The pelvis of a walking toy robot splits at y = 0 into a front and a rear half. Design the front half; 100,000 a year. Datum: crank axis and mid-plane, y to the rear, z up.

- Cranks on the x axis: 6 mm journals at x = ±11.6 to 13, and journals from x = ±17.7 outward, 8.8 mm there and tapered to 8.68 to 8.65 mm in the side walls.
- Hip axle, 4 mm, at y −5, z 12.5. A push on a foot presses it forward with 118 N at x = 36.5. Tongues of the rear half shut it in, at x = ±11.6 to 13 and in the side walls.
- Guide axle, 3 mm, at y 10, z 6.5, in an open slot of the rear half.
- Upright 3 mm shaft on the z axis. Its gear pushes up, with its thrust face at z 8.65.
- Torso floor at z 24.6 to 26.2 with a 20.25 mm hole. It turns there and must not lift off under 70 N.
- A ratchet with an 8 mm hexagon bears the torso's weight and must not turn. Its underside is drawn at z 28.3, 0.1 mm above its seat.
- The legs' hubs begin at x = ±25.8.
- A trim plate with 3 mm pegs at z −1 and 5.5 lies on the front, at y −22.3.
- Tapping screws, 2.6 × 8 mm, come through the rear half. Their heads sit 2.6 mm behind the seam.

Almost everything here lies on or near the seam, so I mould the half in ABS and let the core form half bearings. Nothing needs machining, and the cranks are simply laid in.

The hip axle lies off the seam. It gets a slot with a round end in the side wall and in a web at x = 11.6 to 13, so a push on the foot drives it into solid plastic at the wall. The overhang raises the wall's load to about 118 × 24.2 / 12.5 = 228 N, or 36 MPa on 4 × 1.6 mm. That is near the limit of ABS, and must be tested. At the web the axle presses the other way, toward the seam, with 228 − 118 = 110 N, and the rear half's tongue must hold it there. Tongues on this half reach into the rear half's slots and shut the guide axle in.

A shelf at z 8.7 takes the gear's thrust with 0.05 mm of play. Above the body, a 20 mm neck passes the torso's floor, and a 25 mm flange keeps the torso down. The flange has half of the ratchet's hexagon. Three bosses take the screws, and their ends stand 1 mm past the seam to locate the rear half.

The part in build123d (millimetres):

```python
"""Pelvis front. It stands at its height in the robot: the crank axis lies at z = 105.5."""

import math
from bisect import bisect
from functools import cache
from itertools import accumulate
from typing import NamedTuple
from build123d import *

WALL = 1.6
DRAFT = 1.2
RIB = 1.2
COVE, ROOT = 0.8, 0.6  # radii of inside corners: between walls, and where ribs and bosses stand
LEAN = 3  # degrees, of the edges of an opening where the halves of a mould shut on each other
PILOT = 2.1
BOSS = 5.0
CORE_L = 18
SOCKET = 1.0
PEG = 3.0
RUNNING = 0.12
CLOSE, SNUG = 0.1, 0.04  # play in the upright shaft's bore, and in the seats of the hip and guide axles and of the cranks' outer journals, whose taper adds to it
SUBTRACT = Mode.SUBTRACT


class Side(NamedTuple):
    """One side of a parting plane: u and v lie in the plane, and the mould opens along w."""

    u: Vector
    v: Vector
    w: Vector
    origin: Vector = Vector()

    def at(self, u, v, w=0.0):
        return self.origin + self.u * u + self.v * v + self.w * w


X, Y, Z = Vector(1, 0, 0), Vector(0, 1, 0), Vector(0, 0, 1)
FRONT, REAR = Side(X, Z, -Y), Side(X, Z, Y)
OUTER = Side(Y, Z, X)


def sin(angle):
    return math.sin(math.radians(angle))


def cos(angle):
    return math.cos(math.radians(angle))


def tan(angle):
    return math.tan(math.radians(angle))


def flipped(points):
    return [(-p[0], *p[1:]) for p in reversed(points)]


def both(half):
    """An outline from its right half; corners are (u, v) or (u, v, radius)."""
    return [*half, *(p for p in flipped(half) if p[0])]


def pairs(*points):
    return [*points, *(p for p in flipped(points) if p[0])]


def oblong(u0, u1, v0, v1, r=0):
    return [(u0, v0, r), (u1, v0, r), (u1, v1, r), (u0, v1, r)]


def inset(outline, by):
    """The outline, moved inward all round."""
    spots = [Vector(*p[:2]) for p in outline]
    hand = math.copysign(1, sum(a.cross(b).Z for a, b in zip(spots, spots[1:] + spots[:1])))
    out = []
    for k, p in enumerate(outline):
        a, b = (spots[k] - spots[k - 1]).normalized(), (spots[(k + 1) % len(spots)] - spots[k]).normalized()
        moved = spots[k] + Z.cross(a + b) * (hand * by / (1 + a.dot(b)))
        radius = p[2] if len(p) > 2 else 0
        out.append((moved.X, moved.Y, radius and max(radius - math.copysign(1, hand * a.cross(b).Z) * by, 0.2)))
    return out


def square(outline):
    """The outline without its radii."""
    return [p[:2] for p in outline]


def stroke(path, width):
    """The outline of a groove or rib along a path."""
    spots, left, right = [Vector(*p) for p in path], [], []
    ways = [(b - a).normalized() for a, b in zip(spots, spots[1:])]
    for p, a, b in zip(spots, ways[:1] + ways, ways + ways[-1:]):
        out = Z.cross(a + b) * (width / 2 / (1 + a.dot(b)))
        left.append(((p + out).X, (p + out).Y))
        right.append(((p - out).X, (p - out).Y))
    return right + left[::-1]


def contour(side, outline, w):
    spots, corners, edges = [side.at(*p[:2], w) for p in outline], [], []
    for k, p in enumerate(outline):
        a, b = (spots[k - 1] - spots[k]).normalized(), (spots[(k + 1) % len(spots)] - spots[k]).normalized()
        half, radius = math.acos(max(a.dot(b), -1)) / 2, p[2] if len(p) > 2 else 0
        leg, sag = radius / math.tan(half), radius / math.sin(half) - radius
        corners.append((spots[k] + a * leg, spots[k] + (a + b) * (sag / 2 / math.cos(half)), spots[k] + b * leg))
    for this, after in zip(corners, corners[1:] + corners[:1]):
        if (this[0] - this[2]).length > 1e-6:
            edges.append(Edge.make_three_point_arc(*this))
        if (this[2] - after[0]).length > 1e-6:
            edges.append(Edge.make_line(this[2], after[0]))
    return Wire(edges)


def block(side, outline, *levels):
    """An outline extruded through levels (w, inset) or (w, another outline): drafts, bevels and steps."""
    return Solid.make_loft([contour(side, how if isinstance(how, list) else inset(outline, how), w) for w, how in levels], ruled=True)


def pad(side, outline, start, end, draft=DRAFT):
    """An extrusion that has its size at start, and narrows by the draft toward end."""
    return block(side, outline, (start, 0), (end, abs(end - start) * tan(draft)))


def pin(side, at, *levels):
    """A round boss or hole through levels (w, diameter)."""
    return sleeve(side, at, levels, [(levels[0][0], 0), (levels[-1][0], 0)])


def post(side, at, d, start, end, draft=0.6):
    return pin(side, at, (start, d), (end, d - 2 * abs(end - start) * tan(draft)))


ROUND = (1, 0), (1, 0.175), (0.906, 0.523), (0.523, 0.906), (0, 1.047)  # poles of a quarter ellipse
SQUARE = (1, 0), (1, 0.45), (1, 1), (0.62, 1), (0, 1)  # and of a nearly square corner


def chords(rows):
    return [math.hypot(b[0] - a[0], max(abs(q - p) for p, q in zip(a[1:4], b[1:4]))) for a, b in zip(rows, rows[1:])]


def faired(rows, count):
    """Rows at even steps, on curves that pass through the given ones and never overshoot them."""
    steps = chords(rows)
    run = [0, *accumulate(steps)]
    rates = [[(q - p) / h for p, q in zip(a, b)] for a, b, h in zip(rows, rows[1:], steps)]
    slopes = [rates[0], *([2 * p * q / (p + q) if p * q > 0 else 0 for p, q in zip(a, b)] for a, b in zip(rates, rates[1:])), rates[-1]]
    out = []
    for i in range(count):
        s = i * run[-1] / (count - 1)
        k = min(bisect(run, s), len(steps)) - 1
        t, h = (s - run[k]) / steps[k], steps[k]
        out.append([(1 + 2 * t) * (1 - t) ** 2 * a + t * (1 - t) ** 2 * h * p + t * t * (3 - 2 * t) * b + t * t * (t - 1) * h * q for a, b, p, q in zip(rows[k], rows[k + 1], slopes[k], slopes[k + 1])])
    return out


def sunk(rows, wall, open_start):
    """The rows that lie one wall inside the given ones, or outside if the wall is negative."""
    places, reach, pick = [r[0] for r in rows], abs(wall), min if wall > 0 else max
    first, last = places[0] + (0 if open_start else wall if wall > 0 else 0.8 * wall), places[-1] - (wall if wall > 0 else 0.8 * wall)
    out = []
    for v in (first + (last - first) * (1 - cos(k * 1.5)) / 2 for k in range(121)):
        near = [(r, math.copysign(math.sqrt(max(wall**2 - (r[0] - v) ** 2, 0)), wall)) for r in rows[bisect(places, v - reach) : bisect(places, v + reach)]]
        own = rows[min(bisect(places, v), len(rows) - 1)]
        out.append([v, -pick(-r[1] - d for r, d in near), pick(r[2] - d for r, d in near), pick(r[3] - d for r, d in near), *own[4:]])
    return [[out[0][0] - 1, *out[0][1:]], *out] if open_start else out


@cache
def skin(side, rows, wall=0.0, open_start=False, count=15):
    """Half a sculpted body, lofted along v through rows (v, u0, u1, height, fullness): fullness 0 is an ellipse and 1 nearly square, and may be a pair for the two flanks.
    With a wall it is the room inside the shell, and with a negative one the face of a raised panel. Flanks and ends have their draft."""
    fine = faired([(*r[:4], *(r[4] if isinstance(r[4], tuple) else (r[4], r[4]))) for r in rows], 900)
    sections = []
    for v, u0, u1, high, *full in faired(sunk(fine, wall, open_start) if wall else fine, count):
        shear = tan(DRAFT) * (1 - 2 * (v - rows[0][0]) / (rows[-1][0] - rows[0][0]))
        quarters = [[(way * (a + f * (c - a)), high * (b + f * (d - b))) for (a, b), (c, d) in zip(ROUND, SQUARE)] for way, f in zip((-1, 1), full)]
        crest = (0, (quarters[0][-1][1] + quarters[1][-1][1]) / 2)
        poles = [side.at((u0 + u1) / 2 + a * ((u1 - u0) / 2 - w * tan(DRAFT)), v + w * shear, w) for a, w in (*quarters[0][:-1], crest, *quarters[1][-2::-1])]
        sections.append(Wire([Edge.make_bspline(poles, [0, 0, 0, *range(7), 6, 6, 6], 3), Edge.make_line(poles[-1], poles[0])]))
    faces = sorted(Solid.make_loft(sections).faces(), key=lambda f: (f.position_at(0.5, 0.5) - side.origin).dot(side.w))
    return Solid(Shell([Face(faces[0].outer_wire()), *faces[1:]]))


def centred(*rows):
    """Rows (v, half width, height, fullness) of a body that is symmetric about u = 0."""
    return tuple((v, -half, half, high, full) for v, half, high, full in rows)


def sleeve(side, at, outside, bore):
    """A hollow boss, through levels (w, diameter) of its outside and its bore."""
    spots = [side.at(at[0] + d / 2, at[1], w) for w, d in (*outside, *reversed(bore))]
    return Solid.revolve(Face(Wire.make_polygon(spots)), 360, Axis(side.at(*at[:2]), side.w))


def turned(side, at, angle):
    """The same side, with its origin at a place and its u turned by an angle."""
    return Side(side.u * cos(angle) + side.v * sin(angle), side.v * cos(angle) - side.u * sin(angle), side.w, side.at(*at))


def column(side, at, d, start, end):
    """A post that thickens toward the wall. A place (u, v, angle) is joined fully to the side wall that lies at this angle."""
    if len(at) == 2:
        return post(side, at, d, start, end, -0.55)
    return pad(turned(side, at[:2], at[2]), [(-d / 2, -d / 2, d / 2), (d + 3, -d / 2), (d + 3, d / 2), (-d / 2, d / 2, d / 2)], start, end, -0.55)


def screw_pairs(*places):
    return [*places, *((-u, v, *(180 - a for a in angle)) for u, v, *angle in reversed(places) if u)]


def spigots(side, places):
    """The ends of the bosses, which cross the seam and locate the other half."""
    return [sleeve(side, p, [(0, BOSS - 0.04), (0.3 - SOCKET, BOSS - 0.06), (-SOCKET, BOSS - 0.5)], [(0, PILOT), (0.3 - SOCKET, PILOT), (-SOCKET, PILOT + 0.4)]) for p in places]


def half_round(side, u, levels):
    """Half a revolved hub or seat whose axis lies in the parting plane along v, through levels (v, diameter)."""
    spots = [side.at(u, levels[0][0]), *(side.at(u + d / 2, v) for v, d in levels), side.at(u, levels[-1][0])]
    return Solid.revolve(Face(Wire.make_polygon(spots)), 180, Axis(side.at(u, 0), side.u.cross(side.w)))


def half_disc(side, u, d, v0, v1):
    """Half a round flange about an axis along v; its flat faces have their draft."""
    return half_round(side, u, [(v0 - 1, d), (v1 + 1, d)]) & pad(side, oblong(u - d, u + d, v0, v1), 0, d, 0.7)


def rib(side, u0, u1, v0, v1, start=0, end=40):
    """A rib that has these sizes at its free edge, and thickens toward the wall."""
    return pad(side, oblong(u0, u1, v0, v1), start, end, -0.55)


def corners(side, body, angle=55):
    """The outside edges of a body at which its face turns by more than this angle, but for those in the seam."""
    met, found = {}, []
    for face in body.faces():
        for edge in face.edges():
            normal = face.normal_at(edge @ 0.5)
            other = met.setdefault(edge, normal)
            if normal.cross(other).dot(edge % 0.5) > 0 and normal.get_angle(other) > angle and (edge @ 0.5 - side.origin).dot(side.w) > 0.01:
                found.append(edge)
    return found


def coved(side, room, *ribs, above=math.inf):
    """The pockets that ribs leave of a room, with their corners rounded: these are the inside corners of the shell. Above a height, blunt corners are rounded too."""
    with BuildPart() as pockets:
        add(room)
        if ribs:
            add(ribs, mode=SUBTRACT)
    edges = lambda pocket: dict.fromkeys(corners(side, pocket) + [edge for edge in corners(side, pocket, 30) if (edge @ 0.5).Z > above])
    return [pocket.fillet(ROOT if ribs else COVE, list(edges(pocket))) for pocket in pockets.solids()]


def handed(outline, hand):
    return outline if hand > 0 else flipped(outline)


def crosswise(side):
    """The same side, with u and v changed over."""
    return Side(side.v, side.u, side.w, side.origin)


def one(builder):
    (solid,) = builder.part.solids()
    return solid


GROOVE = 1.1
WAIST_Z = 130
BELLY_ROWS = {
    FRONT: centred((WAIST_Z + 0.1, 26, 22, 0.65), (135, 28, 24, 0.65), (141, 30.2, 25.7, 0.65), (150, 32, 27, 0.5), (164, 32, 27, 0.4)),
    REAR: centred((WAIST_Z + 0.1, 26, 21, 0.65), (135, 28, 22, 0.65), (141, 30.2, 22, 0.65), (150, 32, 22, 0.5), (164, 32, 22, 0.4)),
}
WAIST_D, WAIST_FLANGE_D = 20, 25


def spanning(hand, a, b):
    return sorted((hand * a, hand * b))


HIP_Z = 118
CRANK_Z = 105.5
DRIVE_Y, GUIDE_Y, GUIDE_DROP = -5, 10, 6  # the hip axle lies ahead of the body's weight, and the guide axle behind it and lower
HIP_AT, GUIDE_AT = (DRIVE_Y, HIP_Z), (GUIDE_Y, HIP_Z - GUIDE_DROP)
HIP_D = 4
PIN_D = 3
SHAFT_D = 3
CRANK_HUB = 8.8
CRANK_SPIGOT = 6
PELVIS_HALF = 25.6
WAIST_GAP = 0.6  # the seam under the torso stays open, so that the torso's weight lies on the ratchet's hub and not on the pelvis's rim
PELVIS_ROWS = centred((93, 8, 14, 0.6), (95.3, 14.5, 17, 0.65), (97.7, 21, 19, 0.7), (100, 24.8, 20.3, 0.75), (104, PELVIS_HALF, 21, 0.8), (115, PELVIS_HALF, 21.7, 0.8), (BELLY_ROWS[FRONT][0][0] - WAIST_GAP, PELVIS_HALF, 21.7, 0.7))
PLATE = both([(6.5, 93.5, 1), (18.7, 123, 0.6)])
PLATE_Y = 22.3
PLATE_PEGS = (0, 111), (0, 104.5)
KEEL = {FRONT: inset(PLATE, 0.3), REAR: both([(5.5, 93.8, 2), (6.5, 102), (12, 108, 3), (9, 116, 2)])}
HIP_BUTTONS, HIP_BUTTON_D = pairs((20, 114), (17.5, 107)), 6.2
PELVIS_SCREWS = screw_pairs((18.7, 124.3, 45), (0, 98.3, -90))
WEB = 11.6, 13  # the bearing ribs
SHELF_Z = 121.3
THRUST_Z = 114.2
MESH_LIFT = 3
BEARING_Z = {FRONT: THRUST_Z, REAR: THRUST_Z + MESH_LIFT + 0.1}  # shelves bear the upright shaft: the front one takes its mitre gear's thrust, and the rear one leaves room to lower it into mesh
COLLAR_Z = 132.1, 133.7  # the waist's flange
KEY_FLATS = 8  # the waist ratchet's hexagon
BEARING_LIP = 2.6  # the wall between a crank's bearing and the guide axle's slot ends so far behind the seam, where it is 1 mm thick


def waist_neck(side, wall):
    return half_disc(side, 0, WAIST_D - 2 * wall, WAIST_Z - 4, COLLAR_Z[1] - (wall or 0.8))


@cache
def pelvis_form(side, wall=0.0):
    with BuildPart() as form:
        add(skin(side, PELVIS_ROWS, wall, count=17))
        add(waist_neck(side, wall))
        if not wall:
            add(half_disc(side, 0, WAIST_FLANGE_D, *COLLAR_Z))
        if side == FRONT or not wall:
            add(pad(side, inset(KEEL[side], wall), 0, PLATE_Y - wall, 0.6))
    return one(form)


def axle_seat(side, grow=0.0):
    """A slot from the seam with a round end: the hip axle lies in the front half, and the guide axle in the rear."""
    (y, z), r = (HIP_AT, (HIP_D + SNUG) / 2 + grow) if side == FRONT else (GUIDE_AT, (PIN_D + SNUG) / 2 + grow)
    end, half = y + math.copysign(r, y), r * tan(45 - LEAN / 2)
    mouth = half + abs(end) * tan(LEAN)
    return pad(OUTER, [(0, z - mouth), (end, z - half, r), (end, z + half, r), (0, z + mouth)], -PELVIS_HALF - 1, PELVIS_HALF + 1, 0)


def tongues(side):
    """They reach into the other half's slots, and shut its axle in."""
    other, (y, z), d = (REAR, GUIDE_AT, PIN_D) if side == FRONT else (FRONT, HIP_AT, HIP_D)
    walls = WEB, (PELVIS_HALF - WALL + 0.1, PELVIS_HALF - 0.1)
    section = lambda wall, hand, w: handed(inset(oblong(*wall, z - d / 2 - (abs(y) - w - 2) * tan(LEAN), z + d / 2 + (abs(y) - w - 2) * tan(LEAN)), w * tan(0.6)), hand)
    return [block(other, None, *((w, section(wall, hand, w)) for w in (0, abs(y) - (d + SNUG) / 2))) for wall in walls for hand in (1, -1)]


def pelvis_bores(side, grow=0.0):
    """Seats in the seam for the cranks, the axles, the upright shaft and the waist ratchet."""
    journals = (PELVIS_HALF + 1, CRANK_HUB + SNUG), (15, CRANK_HUB + SNUG), (15, CRANK_SPIGOT + RUNNING)
    with BuildPart() as bores:
        add(half_round(crosswise(side), CRANK_Z, [(x, d + grow) for x, d in (*journals, *flipped(journals))]))
        add(half_round(side, 0, [(z, SHAFT_D + play + grow) for z, play in ((BEARING_Z[side] - 1, CLOSE), (BEARING_Z[side] + 2, CLOSE), (SHELF_Z - 1, 0.6), (SHELF_Z + 3, 0.6))]))
        corner = (KEY_FLATS + 0.1 + grow) / 2 / cos(30)
        add(block(side, None, (0, oblong(-corner, corner, COLLAR_Z[0] - 1, COLLAR_Z[1] + 1)), (corner * cos(30), oblong(-corner / 2, corner / 2, COLLAR_Z[0] - 1, COLLAR_Z[1] + 1))))
        add(axle_seat(side, grow))
        if side == REAR:
            add([pad(OUTER, oblong(0, BEARING_LIP + grow, CRANK_Z, GUIDE_AT[1]), *spanning(hand, PELVIS_HALF - 2 * WALL, PELVIS_HALF + 1), 0) for hand in (1, -1)])
    return bores.solids()


def pelvis_room(side, screw_d):
    ribs = [rib(side, *spanning(hand, *WEB), 90, SHELF_Z + RIB) for hand in (1, -1)]
    ribs += [rib(side, -WEB[0] - 0.5, WEB[0] + 0.5, z, z + RIB) for z in (BEARING_Z[side], SHELF_Z)]
    ribs += [column(side, p, screw_d, 0, 40) for p in PELVIS_SCREWS]
    with BuildPart() as room:
        add(coved(side, skin(side, PELVIS_ROWS, WALL, count=17), *ribs))
        add(coved(side, waist_neck(side, WALL)))
        if side == FRONT:
            add(coved(side, pad(side, square(inset(KEEL[side], WALL)), 0, PLATE_Y - WALL, 0.6) & pad(side, oblong(-WEB[0] - 0.7, WEB[0] + 0.7, 90, THRUST_Z + 0.6), 0, 30, 0), *ribs))
    return room


@cache
def make_pelvis_front():
    with BuildPart() as outside:
        add(pelvis_form(FRONT))
        add([pin(FRONT, p, (12, HIP_BUTTON_D + 0.25), (PLATE_Y - 0.9, HIP_BUTTON_D), (PLATE_Y - 0.2, HIP_BUTTON_D - 1.4)) for p in HIP_BUTTONS])
        add([pad(FRONT, stroke([(u - 0.8, v - 1.5), (u + 0.8, v + 1.5)], GROOVE), PLATE_Y, PLATE_Y - 0.8) for u, v in HIP_BUTTONS], mode=SUBTRACT)
    with BuildPart() as pelvis:
        add(outside)
        add(pelvis_room(FRONT, BOSS), mode=SUBTRACT)
        add([post(FRONT, p, PILOT, 0, CORE_L, 0.55) for p in PELVIS_SCREWS], mode=SUBTRACT)
        add(spigots(FRONT, PELVIS_SCREWS))
        add([*pelvis_bores(FRONT), *(post(FRONT, p, PEG + 0.1, 19, 25, 0) for p in PLATE_PEGS)], mode=SUBTRACT)
        add(tongues(FRONT))
    return one(pelvis)


result = make_pelvis_front()
```
